This is the sun of a small planetary stage in the robot's arm joints. Four planets surround it, each with 24 teeth of module 1, 20 mm from the sun's axis. The ring has 64 teeth and the stage must reduce 5:1.

Distances run outward from the gearbox's middle plane. The planets' teeth lie from 17.5 to 30.5 mm. The planet carrier's face is at 31 mm. On the inner side, a sleeve that ends at 16.5 mm drives the sun through a square hole 10.08 mm across; another sun comes in from the far side, so stay 2 mm clear of the middle plane. No bearing supports the sun: the planets centre it.

Torque is 27 Nm, 31 Nm at peak, in both directions, in grease. 240 a year.

A 5:1 stage with a 64-tooth ring asks for 16 teeth. At 27 Nm each planet's mesh carries 27 / (4 x 0.008) = 840 N on a gear of only 16 mm pitch diameter, so the teeth must be case-hardened: 16MnCr5, turned, hobbed and hardened.

The shank is a 10 mm square with its corners turned to 13 mm. It has 0.08 mm of play in the sleeve, so that the sun can settle among its planets. That can't make four of them share the load evenly: one opposite pair can carry more than the other. With the usual allowance of a quarter, the busiest mesh carries 1.25 x 840 = 1,050 N, one more reason for hardened teeth. At peak the square twists at about 31,000 / 208 mm³ = 150 MPa.

Behind the teeth the shank is 13 mm round, below their 13.5 mm root, so the hob runs out freely. That round part also can't enter the square hole, so it stops the sun after 0.1 mm of travel towards the sleeve. At the other end a 10 mm nib stands 0.1 mm from the carrier. So the sun needs no clip or washer.

The model, in CadQuery:

```python
"""Sun gear."""

import math
import cadquery as cq

SUN_TEETH = 16
PLANET_W = 13
SUN_SQUARE = 10
STAGE_Z = 17
CARRIER_Z = 31
PLANET_Z, STAGE_BACKLASH = (STAGE_Z + CARRIER_Z - PLANET_W) / 2, 0.06


def gear(teeth, backlash, level, width, addendum=1, dedendum=1.25):
    """Involute teeth, module 1, 20 degrees, the first on +x."""
    pitch, pressure = teeth / 2, math.radians(20)
    base, root, tip = pitch * math.cos(pressure), pitch - dedendum, pitch + addendum
    foot = max(base, root)

    def flank(r, side, k):
        roll = math.acos(base / max(r, base))
        half = math.pi / 2 / teeth - backlash / 2 / pitch + math.tan(pressure) - pressure - math.tan(roll) + roll
        angle = 2 * math.pi * k / teeth + side * half
        return (r * math.cos(angle), r * math.sin(angle))

    middle = (foot + tip) / 2
    profile = cq.Workplane("XY", origin=(0, 0, level)).moveTo(*flank(root, -1, 0))
    for k in range(teeth):
        if k > 0:
            profile = profile.lineTo(*flank(root, -1, k))
        if foot > root:
            profile = profile.lineTo(*flank(foot, -1, k))
        profile = profile.threePointArc(flank(middle, -1, k), flank(tip, -1, k))
        profile = profile.lineTo(*flank(tip, 1, k))
        profile = profile.threePointArc(flank(middle, 1, k), flank(foot, 1, k))
        if foot > root:
            profile = profile.lineTo(*flank(root, 1, k))
    return profile.close().extrude(width)


def sun_shaft():
    """The shaft below the teeth, with four flats on its lower part."""
    shaft = cq.Workplane("XY", origin=(0, 0, 2)).circle(13 / 2).extrude(PLANET_Z - 2).faces("<Z").chamfer(1)
    flats = (
        cq.Workplane("XY", origin=(0, 0, 2))
        .rect(26, 26)
        .rect(SUN_SQUARE, SUN_SQUARE)
        .extrude(STAGE_Z - 0.4 - 2)
    )
    return shaft.cut(flats)


top = PLANET_Z + PLANET_W
boss = cq.Workplane("XY", origin=(0, 0, top)).circle(10 / 2).extrude(CARRIER_Z - 0.1 - top)

result = gear(SUN_TEETH, STAGE_BACKLASH, PLANET_Z, PLANET_W).union(sun_shaft()).union(boss)
```
